- Job: join a spring strut to a hand-turned disc, and drive a second disc behind it.
- Datum: the hand disc's rear face, forward positive. The pin stands 30 mm from the disc's axis.
- Hand disc: 5 mm thick, 10 mm hole.
- Strut eye: 10 mm thick, 10 mm bore, centred 20 mm forward; it swings on the pin.
- Cheek that ties the pin's front end to the hub: 5 mm thick, 8 mm hole, rear face at 25.2 mm.
- Driven disc: 5 mm thick, 0.5 mm behind the hand disc, with a curved slot 10.6 mm wide. The pin runs free in it for 90°, then strikes its end. A beam passes 6 mm behind the datum.
- Loads: strut 55 N/mm × 33.2 mm ≈ 1,830 N; slot's end 29 N m / 0.03 m ≈ 970 N, suddenly.
- 1,000 operations, greased, indoors.
- 4,800 a year.

One turned pin does three jobs along its length. The rear part, 10.03 mm, is pressed into the hand disc and runs on 5.5 mm behind it. It fills the driven disc's thickness and stops 0.5 mm short of the beam.

In front of the disc a 14 mm collar sets the press depth and holds the strut's eye off the disc. The eye swings on 10.3 mm of 9.94 mm diameter. The front end, 8.03 mm, is pressed into the cheek and is slim enough for the eye to pass over it.

Held at both ends, the pin gives 1,270 N of the 1,830 N to the cheek. Bending under the eye is 1,270 × 7.7 ≈ 9.8 N m on 96 mm³, or 102 MPa. Held by the disc alone it would see 1,830 × 15 / 99 ≈ 277 MPa at the collar.

The slot's end hits the tail and the eye rubs under load, so the pin is 42CrMo4, nitrided and ground on its seats.

CAD program (CadQuery, mm):

```python
"""Strut pin. Carries the strut between hand disc and cheek, and drives the throw disc behind them."""

import cadquery as cq

DISC_T = 5
PLAY = 0.5
HAND_Y = 314
STRUT_Y = 294
CHEEK_Y = STRUT_Y - 5.2
CHEEK_PIN = 8

eye, cheek = HAND_Y - STRUT_Y, HAND_Y - CHEEK_Y
start = -DISC_T - PLAY
lead = 0.4

pin = (
    cq.Workplane("XY", origin=(0, 0, start))
    .circle(10.03 / 2).extrude(DISC_T - start)
    .faces(">Z").workplane().circle(14 / 2).extrude(eye - 5.1 - DISC_T)
    .faces(">Z").workplane().circle(9.94 / 2).extrude(cheek - (eye - 5.1))
    .faces(">Z").workplane().circle((CHEEK_PIN + 0.03) / 2).extrude(DISC_T)
    .faces("<Z or >Z").edges().chamfer(lead)
)

result = pin
```
